- Fixed axle of a driven wheel with the motor in its hub. The wheel turns on it; the stator is held by it.
- Positions run outward from the outer face of the swing arm, in mm.
- Arm: −28 to 0, bore 20.02, keyway 6 wide. Behind it a slotted nut M20 × 1, 6 high.
- Shaft seal for 25 diameter: 1 to 8.
- Bearing 25 × 37 × 7: 9.5 to 16.5.
- Stator carrier: 21.5 to 29.5, bore 22, keyway 6 wide. It must not turn or creep.
- Bearing 15 × 28 × 7: 51.5 to 58.5, with a shim ring of up to 0.8 before it. The wheel's cover closes at 59.3.
- An 8 mm cable comes in at the arm's end, with a 12 × 8 sealing insert. Its cores leave into a channel in the carrier's inner face, 90 degrees from the keyways.
- Load: 1,200 N at 32.5, and 25 N m of motor torque.
- Wet floors. 2,000 a year.

Everything on this axle is round and in line, so I turn it from C45 bar and mill two keyways. The bending is worst at the arm's face: 1,200 N × 32.5 mm on a 20 mm section with a 9 mm bore gives 52 MPa, which leaves plenty for shocks and the sharp shoulder.

The diameters step so that each part goes on from its own end. A 28 mm collar parts the inboard bearing from the carrier and gives both a face. The carrier's seat is 22.04 mm, a press fit, with a key for the torque. Both bearing seats are 14.99 and 24.99 mm, so the inner rings slide on.

The bore stays at 9 mm, because the arm's keyway leaves only 2 mm of steel above it. It ends just past an 8 mm side port, where the cores turn out. The inboard end runs 7.5 mm past the arm, enough for the nut. Zinc keeps the rust off, but it is too soft for the shaft seal's lip to run on, as is the C45 under it at about 200 HB, and the marks of turning can lead water past the lip. So I have the seal's track, 1 to 8 mm from the arm, induction-hardened to at least 45 HRC, about 420 HB, then plunge-ground, and masked when the axle is zinced; grease guards it there.

The part in CadQuery (millimetres):

```python
"""Axle. z runs outward along it; the arm's outer face, from which the brief counts, lies at z = -7.5."""

import cadquery as cq

WHEEL_X = 266
ARM_X = 244.5
ARM_W = 28
AXLE_D, AXLE_BORE, AXLE_PORT, AXLE_KEY, CARRIER_KEY = 20, 9, 8, (6, 6, 20), (6, 6, 14)
ARM_BACK = ARM_X - ARM_W / 2 - WHEEL_X  # a lock nut bears here, and draws the axle's shoulder against the arm
AXLE_END = ARM_BACK - 7.5
AXLE_COLLAR = 28
CABLE_SEAL = (12, 8)
AXLE_KEY_AT, AXLE_PORT_Z = (ARM_BACK + ARM_W / 2, AXLE_D / 2 - 3.5), 14.5
SLIDING = 0.005
WEB_Z0 = 14
WEB_Z1 = 22
CARRIER_SEAT = 22
CARRIER_KEY_AT = ((WEB_Z0 + WEB_Z1) / 2, CARRIER_SEAT / 2 - 3.5)
INNER_BEARING, OUTER_BEARING, BEARING_W = (37, 25), (28, 15), 7  # 6805 and 6902
SHIM_ROOM = 0.8
INNER_BEARING_Z = 2
OUTER_BEARING_Z = 44


def turned(profile):
    """Revolves a profile of (radius, z) about z."""
    return cq.Workplane("XZ").polyline(profile).close().revolve(360, (0, 0), (0, 1))


def keyway(size, z, floor):
    """The seat of a parallel key (DIN 6885 A) on the +x side of a shaft along z."""
    width, height, length = size
    return cq.Workplane("YZ", origin=(floor, 0, z)).slot2D(length, width, 90).extrude(height)


r, inner, seat, outer = AXLE_D / 2, INNER_BEARING[1] / 2 - SLIDING, CARRIER_SEAT / 2 + 0.02, OUTER_BEARING[1] / 2 - SLIDING
shoulder, collar, step, end = ARM_BACK + ARM_W, INNER_BEARING_Z + BEARING_W, OUTER_BEARING_Z - SHIM_ROOM, OUTER_BEARING_Z + BEARING_W
inboard = [(0, AXLE_END), (r - 0.7, AXLE_END), (r, AXLE_END + 0.7), (r, shoulder), (inner - 0.5, shoulder), (inner, shoulder + 0.9), (inner, collar), (AXLE_COLLAR / 2, collar), (AXLE_COLLAR / 2, WEB_Z0)]  # the shaft seal's track, z = -6.5 to 0.5, is induction-hardened to at least 45 HRC, plunge-ground and free of zinc
axle = turned([*inboard, (seat, WEB_Z0), (seat, WEB_Z1 + 4), (seat - 0.5, WEB_Z1 + 5), (9.5, WEB_Z1 + 5), (9.5, step), (outer, step), (outer, end - 0.5), (outer - 0.5, end), (0, end)])

# a blind bore that ends in the drill's point, with the cable seal's seat at its mouth
seal_r, seal_z = CABLE_SEAL[0] / 2, AXLE_END + CABLE_SEAL[1]
bore_r, bore_z = AXLE_BORE / 2, AXLE_PORT_Z + 4
tip_z = bore_z + 0.3 * AXLE_BORE
bore = turned([(0, AXLE_END), (seal_r, AXLE_END), (seal_r, seal_z), (bore_r, seal_z), (bore_r, bore_z), (0.005, tip_z), (0, tip_z)])

port = cq.Workplane("XZ", origin=(0, 0, AXLE_PORT_Z)).circle(AXLE_PORT / 2).extrude(-15)  # the cable's sheath ends in the bore; its cores turn out here singly, and are potted

result = (
    axle.cut(bore)
    .cut(port)
    .cut(keyway(AXLE_KEY, *AXLE_KEY_AT))
    .cut(keyway((CARRIER_KEY[0], 8, CARRIER_KEY[2]), *CARRIER_KEY_AT))
)
```
